Rear of a workstation case's inner frame, 1,000 a year. In mm: x from the middle (cards negative), z from the underside.

- Floor z 0, roof 583.6, sides x ±182, all to the outside; floor and roof are 1.2 thick, with 12 mm flanges along the sides. Floor and roof fixings: x ±45, ±135, 7 ahead of the rear face. Corner plates: 7 ahead, 18 and 28.5 from floor and roof.
- Card recess: clear x -123 to -12, z 140 to 556; fixings x -130.4, z 150, 348, 546.
- Board recess: clear x 5 to 62, z 182 to 496, and to x 116 above z 345; fixings (69.8; 192, 332) and (123.6; 356, 486).
- Two ATX supplies, centred x ±95, z 55, either way up, undersides at z 12.
- Two 92 fans at x 126, z 198 and 292, holes 82.5 square, guarded.
- Side covers' M3 screws, which also earth the covers: x ±174, z 126.8, 456.8.

Nearly half of this wall is openings, so what remains has to be stiffened by its edges. I bend 1.2 mm galvanised steel DX51D into a pan with 12 mm flanges on four sides, and rivet it to floor, roof and corner plates. The slot recesses are riveted on behind their openings and brace the sheet along their outer sides. The strip between the two openings, 11 mm wide, has no rivets: it leans on the centre wall and can be sprung outward by hand, but it carries nothing.

The board recess gets an L-shaped opening, narrow beside the fans and wide above them.

Each supply has an opening of 126 x 80 with two lugs left standing in it. They carry the screw that lies inside the face. Eight 4 mm holes cover the four-screw pattern both ways up.

The fan guards are punched in the wall: 173 holes of 5 mm at 6.2 pitch for each fan, so no separate grilles are needed.

The side covers' screws get drawn collars tapped M3, for more thread than the sheet offers. All of it comes off the turret punch and brake; powder coat follows, with the four M3 threads plugged, as coat in them would jam the screws and spoil the covers' earth.

The model, in CadQuery:

```python
"""Rear wall."""

import cadquery as cq

WIDTH, HEIGHT = 380, 590
PLATE = 4
SHEET = 1.2  # steel, bent to an inside radius of one thickness
RIM, RIM_LINE = 12, 7  # a flange, and its row of rivets from the outside of the bend
CORNER = 3  # flanges stop this short of a corner
SIDE_DEPTH = 8  # side panels
HALF = WIDTH / 2 - SIDE_DEPTH
STAND_OFF = 2 * SHEET  # a mesh and its fan bracket lie between the frame and an aluminium panel
TOP = HEIGHT - PLATE - STAND_OFF
MID = TOP / 2
RIVET_HOLE, SINK_D, SINK_ANGLE = 3.4, 6, 120  # takes a DIN 7337 rivet of 3.2, or an M3 screw
M4_CLEAR = 4.5
COLLAR_H = 1.1
SHORT_STANDOFF = 8
LONG_STANDOFF = 12
END_RIVET_X = (-135, -45, 45, 135)
GUSSET_HOLES = (18, 28.5)
SMALL_FAN_HOLES = 82.5
GRILLE_HOLE, GRILLE_PITCH = 5, 6.2
REAR_FANS, REAR_GRIDS = [(126, 198), (126, 292)], ((7, 11), (8, 12))
PCB = 1.6
LEDGE_OVER_BOARD = 108.2
CARD_FRAME_Z = (138, 558)
RISER_BACK = SHEET - SHORT_STANDOFF
CARD_LEDGE = RISER_BACK - SHORT_STANDOFF - PCB - LEDGE_OVER_BOARD
BOARD_LEDGE = SHORT_STANDOFF + PCB + LEDGE_OVER_BOARD
BOARD_FRAME_Z, IO_RETURN = (180, 344, 498), 64
PSU_X, PSU_H, PSU_OPEN, PSU_LUG, PSU_SCREW = 95, 86, (126, 80), (12, 16), 4
PSU_Z = LONG_STANDOFF + PSU_H / 2
PSU_HOLES, PSU_LUG_AT = [(69, 37), (-69, 37), (69, -27)], (45, 37)
SHEET_BREAK = 0.2  # the punch's roll-over on one face, and the burr brushed off the other
EAR_Z = 165
EAR_SCREW = 16

FOOT_RIVETS = [
    *[(CARD_LEDGE + SHEET - RIM_LINE, z) for z in (CARD_FRAME_Z[0] + RIM, sum(CARD_FRAME_Z) / 2, CARD_FRAME_Z[1] - RIM)],
    *[(x - SHEET + RIM_LINE, z)
      for x, low, high in ((IO_RETURN, *BOARD_FRAME_Z[:2]), (BOARD_LEDGE, *BOARD_FRAME_Z[1:]))
      for z in (low + RIM, high - RIM)],
]
POST_RIVET_Z = [z for v in GUSSET_HOLES for z in (v, TOP - v)]
REAR_COLLARS = [(s * (WIDTH / 2 - EAR_SCREW), MID + t * EAR_Z) for s in (-1, 1) for t in (-1, 1)]


def block(half, back, z0, z1):
    """A block from the flanges' free edge to y = back."""
    return cq.Workplane("XY", origin=(0, 0, z0)).moveTo(0, (back - RIM) / 2).rect(2 * half, back + RIM).extrude(z1 - z0)


def span(u0, u1, v0, v1):
    """A rectangular opening by its edges."""
    return cq.Workplane("XZ").moveTo((u0 + u1) / 2, (v0 + v1) / 2).rect(u1 - u0, v1 - v0).extrude(SHEET)


def punches(places, d):
    """Round holes through the sheet."""
    return cq.Workplane("XZ").pushPoints(places).circle(d / 2).extrude(SHEET)


def staggered(pitch, grids):
    return [((i - (nx - 1) / 2) * pitch * 3 ** 0.5, (j - (ny - 1) / 2) * pitch)
            for nx, ny in grids for i in range(nx) for j in range(ny)]


# The pan; its outer face lies on y = 0
z0, z1 = RIM + 0.3, TOP - RIM - 0.3
uprights = (
    block(HALF, 0, z0, z1).edges("|Z and >Y").fillet(2 * SHEET)
    .cut(block(HALF - SHEET, -SHEET, z0, z1).edges("|Z and >Y").fillet(SHEET))
)
decks = (
    block(HALF - CORNER, 0, SHEET, TOP - SHEET).edges("|X and >Y").fillet(2 * SHEET)
    .cut(block(HALF - CORNER, -SHEET, 2 * SHEET, TOP - 2 * SHEET).edges("|X and >Y").fillet(SHEET))
)
wall = uprights.union(decks)

# Break the outline on both faces, but not the corners across the sheet or the bend lines
wall = (
    wall.edges()
    .filter(lambda e: abs(e.Length() - SHEET) > 0.01 and (e.Length() < HALF or e.Center().y < 0.01 - RIM))
    .chamfer(SHEET_BREAK)
)

# Openings for cards, board and power supplies
low, step, high = BOARD_FRAME_Z
psu_at = [(-PSU_X, PSU_Z), (PSU_X, PSU_Z)]
lugs = [(x + s * PSU_LUG_AT[0], z + s * PSU_LUG_AT[1]) for x, z in psu_at for s in (-1, 1)]
psu_screws = [(x + s * u, z + s * v) for x, z in psu_at for u, v in (*PSU_HOLES, PSU_LUG_AT) for s in (-1, 1)]
psu_open = (
    cq.Workplane("XZ").pushPoints(psu_at).rect(*PSU_OPEN).extrude(SHEET)
    .cut(cq.Workplane("XZ").pushPoints(lugs).rect(*PSU_LUG).extrude(SHEET))
)
wall = (
    wall.cut(span(CARD_LEDGE + SHEET, -RIM_LINE, CARD_FRAME_Z[0] + SHEET, CARD_FRAME_Z[1] - SHEET))
    .cut(span(SHEET + CORNER, IO_RETURN - SHEET, low + SHEET, high - SHEET))
    .cut(span(SHEET + CORNER, BOARD_LEDGE - SHEET, step, high - SHEET))
    .cut(psu_open)
    .cut(punches(psu_screws, PSU_SCREW))
)

# Fan screws and grilles
fan_screws = [(x + s * SMALL_FAN_HOLES / 2, z + t * SMALL_FAN_HOLES / 2)
              for x, z in REAR_FANS for s in (-1, 1) for t in (-1, 1)]
vents = [(x + u, z + v) for x, z in REAR_FANS for u, v in staggered(GRILLE_PITCH, REAR_GRIDS)]
wall = wall.cut(punches(fan_screws, M4_CLEAR)).cut(punches(vents, GRILLE_HOLE))

# Break the edges of all these openings on both faces
inner = cq.selectors.BoxSelector(
    (2 * CORNER - HALF, -RIM, RIM + 1), (HALF - 2 * CORNER, 1, TOP - RIM - 1), boundingbox=True
)
wall = wall.edges(inner).edges("not |Y").chamfer(SHEET_BREAK)

# Rivet holes stay square
wall = (
    wall.copyWorkplane(cq.Workplane("ZX"))
    .pushPoints([(z, x) for x, z in FOOT_RIVETS])
    .cskHole(RIVET_HOLE, SINK_D, SINK_ANGLE, 2 * SHEET)
)
for s in (-1, 1):
    side = cq.Workplane(cq.Plane(origin=(s * HALF, 0, 0), xDir=(0, 1, 0), normal=(s, 0, 0)))
    wall = (
        wall.copyWorkplane(side)
        .pushPoints([(-RIM_LINE, s * z) for z in POST_RIVET_Z])
        .cskHole(RIVET_HOLE, SINK_D, SINK_ANGLE, 2 * SHEET)
    )
wall = wall.cut(
    cq.Workplane("XY").pushPoints([(x, -RIM_LINE) for x in END_RIVET_X]).circle(RIVET_HOLE / 2).extrude(TOP)
)

# Drawn collars, tapped M3
wall = (
    wall.union(
        cq.Workplane("XZ", origin=(0, -SHEET, 0)).pushPoints(REAR_COLLARS).circle((3 + SHEET) / 2).extrude(COLLAR_H)
    )
    .cut(cq.Workplane("XZ").pushPoints(REAR_COLLARS).circle(1.5).extrude(2 * SHEET))
)
result = (
    wall.edges("%CIRCLE")
    .filter(lambda e: abs(e.radius() - 1.5) < 0.01 and e.Center().y < -SHEET)
    .chamfer(SHEET_BREAK)
)
```
